Two of these grip the edges of a phone in a spring clamp, and fold flat for packing. Datum: hinge pin axis at mid-height, x outward from the phone, y to the back, z along the pin, mm.
- Pin: 1.6 across, 17.2 long, head 2.3 across seated 8.7 from the middle, with a 1.7 knurl for 2.6 under the head. Its last 0.4 is tapered. It must stay fixed in the jaw.
- The clamp's eye on the pin is 8 high and 2 in radius. A flat at y 2.3, out to x 3.7, stops the open jaw. At one end of the clamp a cap rises beyond it, from x 4.7 outward, to y -5.3.
- The phone's back lies at y -0.2. Phones are up to 12 thick in their cases and should be hooked where thin enough.
- A 1 mm rubber lining, 21 high, covers the gripping side. Its 6.8 high tongue reaches the eye.
- Folds 67 degrees inward, and then follows a 27 mm round bar to within 2 mm.
- Worst load: 60 N outward at the tip.
- 100,000 a year.

Sixty newtons at the tip, some 10.5 mm from the pin, is held by a heel that bears only 3.25 mm out, so the pin sees about 200 N. The cheek at the pin's tapered end bears on the least of it, about 2 mm: 100/(1.6 x 2) = 31 MPa. PC-ABS takes that, and moulding gives the curved and sloping faces in one shot.

The gripping face is nearly straight for 8 mm and then runs out to a lip, which hooks thin phones. The front has two flat facets. The ends are rounded about the bar's own axis, as it lies to the folded jaw, so that the jaw continues the bar and stands 0.5 mm proud at most. Inward, a slimmer jaw would miss the 2 mm: with the ridge between the facets at x -1.8, y -12.1 and the heel ending at x 3.25, they would lie 4.1 and 5.1 mm under the round at mid-height. So the ridge is filled out by 2.2 mm, to x 0.3, y -12.9, and the heel by 3.2 mm, to x 6.2, y 1.05. Both then lie 1.9 mm under. The heel swings 6.3 mm from the pin's axis, and would strike a cap that starts at x 4.7. The clamp's designer is asked to clear both ends, cap included, back to y 2.3 and out to x 6.5 over their full height. Until that is done the open jaw doesn't fit the clamp, so its mould must wait for it.

The pin's hole is 1.66 mm, so only the knurl bites, in one cheek. A 1.7 mm knurl would bite just 0.04 mm, and a moulded hole can come out 0.05 mm wide, which would leave the pin loose. The pin's designer is asked for a 1.76 mm knurl, which still bites 0.05 mm in the widest hole. Both ends have a flat seat and a lead-in, so one moulding serves left and right. The notch between the cheeks narrows round the eye, which keeps the jaw from sliding along the pin.

A slot in the outer facet cores the thick middle, as far as the ridge allows: 3.5 mm of wall stays behind the lining, which hides any sink there. Above and below the slot the jaw is solid, some 6 mm from lining to front, and a sink in the front would show: the first mouldings are to be looked over for it. A shallow bed takes the lining's tongue.

The model, in build123d:

```python
"""Jaw."""

import functools
import math
from build123d import *

DRAFT, LEAST_DRAFT = 1, 0.6  # degrees
LOW = (Align.CENTER, Align.CENTER, Align.MIN)
BAR_R = 13.5
SEAT_Y = -4
PIN_Y = -6.3
PIN_HEAD = 2.3
LUG_HALF = 4
NOTCH_HALF = 6.1
PIN_D = 1.6
PIN_SEAT = 8.7
JAW_HOLE = 1.66  # the pin's knurl, asked for at 1.76, bites in one cheek
LUG_R = 2
JAW_LIP, JAW_RIDGE, JAW_CORNER = (-5.1, -11.3), (0.3, -12.9), (3.4, -10)
JAW_HEEL = (6.2, 1.05)  # folded, heel and ridge lie 1.9 under the round bar
JAW_LIP_ROOT = (JAW_LIP[0] + 0.02, JAW_LIP[1] + 0.9)
JAW_ROOT_R, JAW_THROAT = 2.2, -8.1
JAW_SLOT_X, JAW_SLOT_W, JAW_SLOT_L = 1.9, 1.4, 9
JAW_PAD_Y = -3.3
BRAKE_W = 6.8
BRAKE_X = 0.9
FOLD = 67  # degrees


def outline(*steps):
    """A closed flat outline of corners (u, v) and arcs (through, end)."""
    edges, at = [], steps[0]
    for step in (*steps[1:], steps[0]):
        if isinstance(step[0], tuple):
            edges.append(Edge.make_three_point_arc(at, *step))
            at = step[1]
        elif step != at:
            edges.append(Edge.make_line(at, step))
            at = step
    return Face(Wire(edges))


def polar(radius, degrees):
    return radius * math.cos(math.radians(degrees)), radius * math.sin(math.radians(degrees))


def slope(length, degrees=DRAFT):
    return length * math.tan(math.radians(degrees))


def post(diameter, end, root, draft=DRAFT, mode=Mode.ADD):
    """A boss or a cored hole along z, of that diameter at its end and wider by the draft at its root."""
    small, large, height = diameter / 2, diameter / 2 + slope(abs(end - root), draft), abs(end - root)
    with Locations((0, 0, min(end, root))):
        if draft:
            Cone(*((large, small) if root < end else (small, large)), height, align=LOW, mode=mode)
        else:
            Cylinder(small, height, align=LOW, mode=mode)


def hole(diameter, end, mouth, draft=0):
    post(diameter, end, mouth, draft, Mode.SUBTRACT)


FORWARD = Plane.XZ  # u = x, v = z, looking out to the front


def jaw_front(reach=0):
    """The jaw's two front facets, from its lip to its outer corner."""
    return [(JAW_LIP[0] - reach, JAW_LIP[1] + reach / 4), JAW_RIDGE, (JAW_CORNER[0] + reach, JAW_CORNER[1] + reach * 0.4)]


def jaw_face(y):
    """A point on the jaw's inner face."""
    return -JAW_ROOT_R - slope(-y), y


@functools.cache
def make_jaw():
    heel, r = SEAT_Y - PIN_Y, JAW_ROOT_R
    with BuildPart() as jaw:
        with BuildSketch():
            add(outline(*jaw_front(), JAW_HEEL, (JAW_CORNER[0] - 0.15, heel), (0.6, heel), (0, r), (polar(r, 135), (-r, 0)), jaw_face(JAW_THROAT), JAW_LIP_ROOT))
        extrude(amount=BAR_R + 1, both=True)
        with Locations(Rot(0, 0, FOLD) * Pos(0, -PIN_Y) * Plane.YZ.location):  # the round bar's axis, seen from the folded jaw
            post(2 * BAR_R + 1, -BAR_R, BAR_R, 0, Mode.INTERSECT)
        with BuildSketch(FORWARD.offset(-JAW_RIDGE[1])):  # slot in the outer facet
            with Locations((JAW_SLOT_X, 0)):
                RectangleRounded(JAW_SLOT_W + 0.2, JAW_SLOT_L + 0.2, 0.4)
        extrude(amount=JAW_RIDGE[1] - JAW_PAD_Y + 1.2, taper=DRAFT, mode=Mode.SUBTRACT)
        with BuildPart(mode=Mode.SUBTRACT):  # sunk border round the slot
            with BuildSketch(FORWARD):
                with Locations((JAW_SLOT_X - 0.1, 0)):
                    RectangleRounded(JAW_SLOT_W + 1.1, JAW_SLOT_L + 1.5, 0.8)
            extrude(amount=-JAW_RIDGE[1])
            with BuildSketch():
                Polygon(*((x, y + 0.4) for x, y in jaw_front()[1:]), (JAW_CORNER[0], -13), (JAW_RIDGE[0], -13), align=None)
            extrude(amount=BAR_R, both=True, mode=Mode.INTERSECT)
        with BuildSketch(FORWARD.offset(-heel)):  # notch round the pin; the lug runs in its narrow end
            half = [(-5, NOTCH_HALF), (PIN_D / 2 + 0.15, NOTCH_HALF), (PIN_D / 2 + 0.15, LUG_HALF + 0.2), (LUG_R + 0.22, LUG_HALF + 0.2)]
            Polygon(*((x, -z) for x, z in half), *reversed(half), align=None)
        extrude(amount=heel + LUG_R + 0.35, taper=LEAST_DRAFT, mode=Mode.SUBTRACT)
        with BuildSketch(FORWARD.offset(LUG_R)):  # bed of the pad's tongue
            with Locations((BRAKE_X + 0.1, 0)):
                Rectangle(5, BRAKE_W + 0.2, align=(Align.MAX, Align.CENTER))
        extrude(amount=-JAW_PAD_Y - LUG_R, taper=LEAST_DRAFT, mode=Mode.SUBTRACT)
        hole(JAW_HOLE, -BAR_R, BAR_R)
        for side in (-1, 1):  # a flat seat with a lead-in in each flank: one takes the pin's head, the other the anvil
            hole(PIN_HEAD + 0.15, side * PIN_SEAT, side * BAR_R, DRAFT)
            hole(JAW_HOLE, side * (PIN_SEAT - 0.25), side * PIN_SEAT, 30)
    return jaw.part


result = make_jaw()
```
